- Seals the four edges of a fixed barrier in a vane actuator, so that air can't cross from one port's side to the other.
- Datum: the centre of the barrier's seal groove; one axis radial, the other along the chamber.
- Surfaces to seal: a polished 14 mm steel hub, turning 100° at most, with a flush rubber collar for the last 1 mm at each end, which closes the gap to the wall; a fixed 45 mm bore; two fixed end walls 23 apart. They enclose 15.5 radially by 23 lengthwise.
- Groove: nominally 2.2 wide, its floor a rectangle of 12.4 by 19.9. The barrier's moulding draft narrows the 12.4, which holds at mid-length, to 12.2 at the ends.
- Pressure: up to 1.0 MPa, from either side in turn.
- Friction at the hub takes torque from a drive that has only 1.5 N m to give at 0.5 MPa, so it should be low.
- Greased once, for life; 5 to 60 °C.
- Supply: one per actuator, 1,500 a year.

One closed frame seals all four edges without joints at the corners, so I mould it in NBR, which suits greased air.

Its opening matches the groove's floor, 12.4 by 19.9, and it is stretched over the barrier to fit. Outside it measures 16.1 by 23.6, which is 0.3 too big on every side. Each limb is 1.85 deep in a space of 1.55, a squeeze of about a sixth. Toward the ends of the hub and the bore, the groove's draft deepens that space to 1.65, which leaves a squeeze of 0.2, about a tenth.

Both outer edges are bevelled by 0.45, which narrows the 1.6 section to a 0.7 land where it touches. That keeps drag on the hub down. The section is the same from both sides, because the pressure reverses.

Rubber needs somewhere to go when squeezed. The limb's section is 2.8 mm² in a groove space of 3.4 mm², so it can bulge sideways. The mould parts beside the lip, to keep flash off the sealing land.

The model, in build123d:

```python
"""Barrier seal. A frame that is stretched into the barrier's groove: X is radial and Y along the chamber."""

from build123d import *

CHAMBER_D, CHAMBER_L = 45, 23  # its mouth has no chamfer, which would let air round the seals; they go in through a loading sleeve
VANE_HUB_D = 14
BARRIER_GLAND = 1.55
FRAME_T = 1.6
FRAME_BEVEL = 0.45
FRAME_SQUEEZE = 0.3

span = (CHAMBER_D - VANE_HUB_D) / 2
with BuildPart() as seal:
    Box(span + 2 * FRAME_SQUEEZE, CHAMBER_L + 2 * FRAME_SQUEEZE, FRAME_T)
    chamfer(seal.edges().filter_by(Plane.XY), FRAME_BEVEL)
    Box(span - 2 * BARRIER_GLAND, CHAMBER_L - 2 * BARRIER_GLAND, FRAME_T, mode=Mode.SUBTRACT)

result = seal.part
```
